We need the hand nut that clamps a nozzle to the outlet of a sausage stuffer, 3,000 a year. It is undone with wet, greasy hands at every cleaning.

Datum: the faced end of the outlet spigot, with forward positive. The spigot has an M56 × 2 thread from -11 to the face, with a 1 mm chamfer at the end. Behind it is a relief to -14.5, then a 59 mm neck. The nozzle's flange lies on the face, 53 mm across and 1 mm thick. In front of it the nozzle is 48 mm across, with a 1 mm radius where the two meet, and gets narrower further out. The nut goes on over the nozzle.

The machine's base is 64 mm below the spigot's axis. A blocked nozzle at 3.7 bar pushes forward with about 670 N. The nut doesn't touch the meat, but gets washed.

Greasy hands need something to push against, so the nut has three broad lobes reaching nearly 52 mm from the axis. They still pass 12 mm above the base. Their front faces fall 3 mm toward the tips, and their corners are rounded in outline. Left sharp, the long edges round their front and back faces would hurt a hand that pushes hard, so all have a 1 mm radius. The front ones are cast; the back ones, on the parting line, are ground when the flash comes off. Between the lobes, the step behind them is 2.5 mm deep: at 1.5 mm, the ground radius would run into the one at the step's foot. That still leaves 2.6 mm of metal outside the thread.

That shape is cheapest as a die casting. I use A380 aluminium, parted at the back of the lobes, with 2 degrees of draft, then bored, threaded and polished.

The front hole is 50 mm. It passes the 48 mm nozzle, just clears the radius at its flange, and leaves a 1.5 mm ledge that presses on the flange all round. The thread is 11.5 mm long, then a run-out to 56.5 mm leads to the ledge at 15 mm. Clamped, about 8 mm of thread is engaged, and the nut's rear stops 0.5 mm short of the neck. It is 23 mm long overall.

CAD program (FreeCAD, mm):

```python
"""Locking nut. Z runs forward from its rear, which lies at -14 from the spigot's face when clamped."""

import FreeCAD as App
import Part
from FreeCAD import Vector
from math import atan2, degrees, hypot, radians, sqrt, tan

THREAD_D = 56
THREAD_RELIEF = 3.5
NUT_D, NUT_HUB, NUT_L, NUT_SEAT, NUT_HOLE, NUT_BOSS = 67, 18, 23, 15, 50, 59
LOBE_R = 51
LOBE_ROOT = 46
LOBE_TIP = 18
LOBE_Z = 10
LOBE_FALL = 3
DRAFT = 2
CORNER = 2  # radius of the outline's corners

X, Z = Vector(1, 0, 0), Vector(0, 0, 1)


def turned(*points):
    """Revolves an outline of (radius, z) about Z."""
    # starts at -X, so that the seam lies between two lobes
    outline = [Vector(-radius, 0, z) for radius, z in points]
    return Part.Face(Part.makePolygon(outline + outline[:1])).revolve(Vector(), Z, 360)


def slant(point, normal):
    """Ends of the line that climbs the drafted wall from a point of the outline."""
    lean = (NUT_HUB - LOBE_Z) * tan(radians(DRAFT))
    return [point + Z * LOBE_Z, point - normal * lean + Z * NUT_HUB]


def flat_wall(a, b):
    """Plane wall between two slanted lines."""
    return Part.Face(Part.makePolygon([a[0], a[1], b[1], b[0], a[0]]))


def round_wall(a, centre, axis, angle):
    """Conical wall, swept by a slanted line about a centre."""
    return Part.makeLine(a[0], a[1]).revolve(centre, axis, angle)


r, neck, relief = NUT_D / 2, NUT_D / 2 - 2.5, THREAD_D / 2 + 0.25  # the step to the neck has room for two 1 mm radii

root = sqrt(r ** 2 - LOBE_ROOT ** 2 / 4) - 1

# walls of one lobe, and of the hub up to the next lobe
walls = []
for s in (-1, 1):
    side = Vector(LOBE_R - root, s * (LOBE_TIP - LOBE_ROOT) / 2, 0).normalize()
    normal = Vector(-s * side.y, s * side.x, 0)
    distance = Vector(root, s * LOBE_ROOT / 2, 0).dot(normal)

    # centres of the corner radii at the lobe's tip and at its foot on the hub
    tip_x = LOBE_R - CORNER
    tip = Vector(tip_x, (distance - CORNER - tip_x * normal.x) / normal.y, 0)
    foot = normal * (distance + CORNER) + side * sqrt((r + CORNER) ** 2 - (distance + CORNER) ** 2)

    side_start = slant(tip + normal * CORNER, normal)
    side_end = slant(foot - normal * CORNER, normal)
    walls += [
        round_wall(slant(tip + X * CORNER, X), tip, Z * s, degrees(X.getAngle(normal))),
        flat_wall(side_start, side_end),
        round_wall(side_end, foot, Z * -s, degrees(normal.getAngle(foot))),
    ]

walls.append(flat_wall(slant(Vector(LOBE_R, -tip.y, 0), X), slant(Vector(LOBE_R, tip.y, 0), X)))
hub_normal = Vector(foot).normalize()
walls.append(round_wall(slant(hub_normal * r, hub_normal), Vector(), Z, 120 - 2 * degrees(atan2(foot.y, foot.x))))

walls = [wall.rotated(Vector(), Z, angle) for angle in (0, 120, 240) for wall in walls]
edges = [e for wall in walls for e in wall.Edges]
rear = Part.Wire(Part.sortEdges([e for e in edges if e.BoundBox.ZMax < LOBE_Z + 0.1])[0])
front = Part.Wire(Part.sortEdges([e for e in edges if e.BoundBox.ZMin > NUT_HUB - 0.1])[0])
lobes = Part.makeSolid(Part.makeShell(walls + [Part.Face(rear), Part.Face(front)]))

# the lobes' faces fall toward their tips
section = turned((0, 0), (LOBE_R + 1, 0), (LOBE_R + 1, NUT_HUB - LOBE_FALL), (r + 1, NUT_HUB), (0, NUT_HUB))
section = section.makeFillet(
    10, [e for e in section.Edges if len(e.Vertexes) == 1 and e.CenterOfMass.z > NUT_HUB - 0.1]
)

nut = lobes.common(section).removeSplitter()

# rounds the front and back edges for the hand: picked at the lobes' tips, the fillet runs on all the way round
nut = nut.makeFillet(
    1,
    [e for e in nut.Edges if hypot(e.CenterOfMass.x, e.CenterOfMass.y) > LOBE_R - 1 and e.BoundBox.ZLength < 1],
)
nut = nut.fuse(turned((0, 0), (neck - LOBE_Z * tan(radians(DRAFT)), 0), (neck, LOBE_Z), (0, LOBE_Z)))
nut = nut.fuse(turned((0, NUT_HUB), (NUT_BOSS / 2, NUT_HUB), (NUT_HOLE / 2 + 1.5, NUT_L), (0, NUT_L)))
nut = nut.removeSplitter()

nut = nut.makeFillet(1, [e for e in nut.Edges if len(e.Vertexes) == 1 and 1 < e.CenterOfMass.z < NUT_L - 1])
nut = nut.cut(
    turned((0, 0), (THREAD_D / 2, 0), (THREAD_D / 2, NUT_SEAT - THREAD_RELIEF), (relief, NUT_SEAT - THREAD_RELIEF), (relief, NUT_SEAT),
           (NUT_HOLE / 2, NUT_SEAT), (NUT_HOLE / 2, NUT_L), (0, NUT_L))
)

result = nut.removeSplitter()
Part.show(result)
```
